A round floor robot needs a firm backing for the switching edge along its front half. Sizes are from the robot's vertical axis and the floor, angles from straight ahead. The backing is carried by the edge of a steel base plate, radius 244 mm, between 70 and 76 mm up; wheel cut-outs end that edge at 69 degrees on each side. The switching edge is 8.5 mm high, stands from 44 mm up and reaches 89.5 degrees each way; its back has a radius of 247 mm. Its lead, 4 mm across, enters at 52 degrees on the right. A plastic skirt hangs outside, inner radius 247.5 mm, down to 53 mm. Joining tabs lie behind the skirt from 86 degrees on, down to 53 mm. The robot can push with 240 N, and hands reach under the skirt. We need 300 a year.

The backing is a band of 3 mm mild steel, laser-cut and rolled to the plate's 244 mm radius, which brings its face to the 247 mm that the switching edge needs. It is welded to the plate and powder coated with it.

It is 30 mm high, from 44 to 74 mm, so it laps the plate's edge by 4 mm for the weld and also backs the skirt, 0.5 mm away. If the 240 N falls on 50 mm of the edge, the lever up to the plate is 22 mm and the stress is 240 × 22 / (50 × 3² / 6) = 70 MPa, well under 235.

Beyond 82 degrees it drops to 8.5 mm high, to pass under the joining tabs. From 69 degrees on, the band stands free beside the wheels and is softest. There the same load on the last 50 mm has a lever of 63 mm back to the plate, and in a plain band the stress would be 240 × 63 / (30 × 3² / 6) = 336 MPa, which bends it for good. So a flat steel rib inside, 3 mm thick and 10 mm wide, is welded to the plate's underside and along the band from 60 to 81 degrees on each side. Band and rib together have a section modulus of 128 mm³, which brings the stress down to 240 × 63 / 128 = 118 MPa, with 193 MPa in the low ends beyond 82 degrees. The ribs are laser-cut as arcs from the same sheet, and clear the tyres by 9 mm. A notch 5 mm wide and 7 mm high lets the lead through. With only the curved lower edges broken, the notch and the band's two ends would stay sharp where the lead and a hand touch them, so every edge of band, notch and ribs is broken by 0.3 mm.

CAD program (CadQuery, mm):

```python
"""Bumper apron. Stitch-welded round the base plate's front edge, it backs the bumper and the skirt over it.

z = 0 is its lower edge, 44 above the floor; +x is straight ahead."""

import cadquery as cq

BUMPER_H = 8.5
BUMPER_ANGLE = 89.5
APRON_T, APRON_H, APRON_ANGLE = 3, 30, 82  # the steel behind the bumper; beyond that half angle it passes under the seam tabs
APRON_NOTCH = (5, 7)  # for the bumper's lead
BASE_R, BASE_UNDER = 244, 26  # the base plate's edge, and its underside above z = 0
RIB_T, RIB_W, RIB_ANGLES = 3, 10, (60, 81)  # under the base plate; they stiffen the band where it stands free beside the wheels
LEAD_ANGLE = 52
EDGE_BREAK = 0.3  # on every edge, for the lead and for the hands under the skirt


def turned(part, angle):
    """Turned about the robot's axis."""
    return part.rotate((0, 0, 0), (0, 0, 1), angle)


def curved_plate(r, t, height, angle):
    """A curved plate about the robot's axis, from radius r outward, centred on +x and z = 0, with its edges broken."""
    plate = (
        cq.Workplane("XZ")
        .moveTo(r + t / 2, 0)
        .rect(t, height)
        .revolve(2 * angle, (0, 0, 0), (0, 1, 0))
        .edges("|Z")
        .chamfer(EDGE_BREAK)
        .faces("|Z")
        .edges()
        .chamfer(EDGE_BREAK)
    )
    return turned(plate, -angle)


def band(low, high, angle):
    return curved_plate(BASE_R, APRON_T, high - low, angle).translate((0, 0, (low + high) / 2))


# they overlap, which fills the broken edges between them
apron = band(BUMPER_H / 2, APRON_H, APRON_ANGLE).union(band(0, BUMPER_H, BUMPER_ANGLE))

# the ribs, drawn on into the band to join it
rib = curved_plate(
    BASE_R - RIB_W, RIB_W + APRON_T / 2, RIB_T, (RIB_ANGLES[1] - RIB_ANGLES[0]) / 2
).translate((0, 0, BASE_UNDER - RIB_T / 2))
for s in (-1, 1):
    apron = apron.union(turned(rib, s * sum(RIB_ANGLES) / 2))

notch = cq.Workplane().box(3 * APRON_T, APRON_NOTCH[0], 2 * APRON_NOTCH[1]).translate((BASE_R, 0, 0))
apron = apron.cut(turned(notch, -LEAD_ANGLE))

# The notch's edges are broken by a flare outside, inside and below.
for way, r, height in (
    ((1, 0, 0), BASE_R + APRON_T, 2 * APRON_NOTCH[1]),
    ((-1, 0, 0), BASE_R, 2 * APRON_NOTCH[1]),
    ((0, 0, -1), BASE_R + APRON_T / 2, 3 * APRON_T),
):
    flare = (
        cq.Workplane(cq.Plane(origin=(r, 0, 0), xDir=(0, 1, 0), normal=way))
        .workplane(offset=-1)
        .rect(APRON_NOTCH[0] + 2 * (EDGE_BREAK - 1), height + 2 * (EDGE_BREAK - 1))
        .workplane(offset=2)
        .rect(APRON_NOTCH[0] + 2 * (EDGE_BREAK + 1), height + 2 * (EDGE_BREAK + 1))
        .loft(ruled=True)
    )
    apron = apron.cut(turned(flare, -LEAD_ANGLE))

result = apron
```
